- Stands inside a welded hydraulic oil tank and keeps returning oil from running straight to the outlet.
- Datum: inner corner of right end, front wall and floor. Inside, the tank is 348 mm long (x), 329 deep (y) and 162 high.
- The baffle stands along x at y 182.
- Return: through the right end at y 42, height 35; about 40 l/min.
- Outlet: in the floor at x 130, y 294. Drain: in the floor at x 290, y 232.
- Air leaves through the roof at x 145, y 32.
- The shell, with front wall, roof and rear wall in one piece, is lowered over the baffle.
- The tank is full to the roof. 150 a year.

Return and outlet both lie near the right end, so the baffle starts there and forces most of the oil to the far end and back. It is 270 mm long and leaves a 78 mm opening at the left. Through that opening alone, 40 l/min would move at about 5 cm/s, slow enough for bubbles to rise. The same opening lets the front half empty to the drain.

The height is 145 mm, 17 mm short of the roof. Air that gathers behind the baffle can cross to the vent in front, and the shell drops over without touching. Oil takes this short cut too: the gap is 46 cm² beside the opening's 126, so about a quarter of the flow. I accept that, as this oil passes close under the roof, where its bubbles have the shortest way to rise.

It is a plain laser-cut piece of 3 mm S235, welded to floor and end. The free upper corner has a 10 mm radius. The welded tank is painted on the outside only: paint inside a tank ends up in the oil, and the oil itself prevents rust.

The model, in OpenSCAD:

```openscad
// Tank baffle. The origin is the foot of its edge on the tank's right end.

$fn = 96;

OIL_X = [-25, 333];
TANK_T = 3;
BAFFLE_END = 250;
BAFFLE_HEIGHT = 145;
CORNER_R = 10;

OIL_ENDS = [OIL_X[0] + 2, OIL_X[1] - 2];

length = BAFFLE_END - OIL_ENDS[0] - TANK_T;

// A rectangle with its far upper corner rounded.
module contour(size, r) {
    hull() {
        square([size.x, size.y - r]);
        square([size.x - r, size.y]);
        translate([size.x - r, size.y - r]) circle(r);
    }
}

rotate([90, 0, 0])
    linear_extrude(TANK_T, center = true)
        contour([length, BAFFLE_HEIGHT], CORNER_R);
```
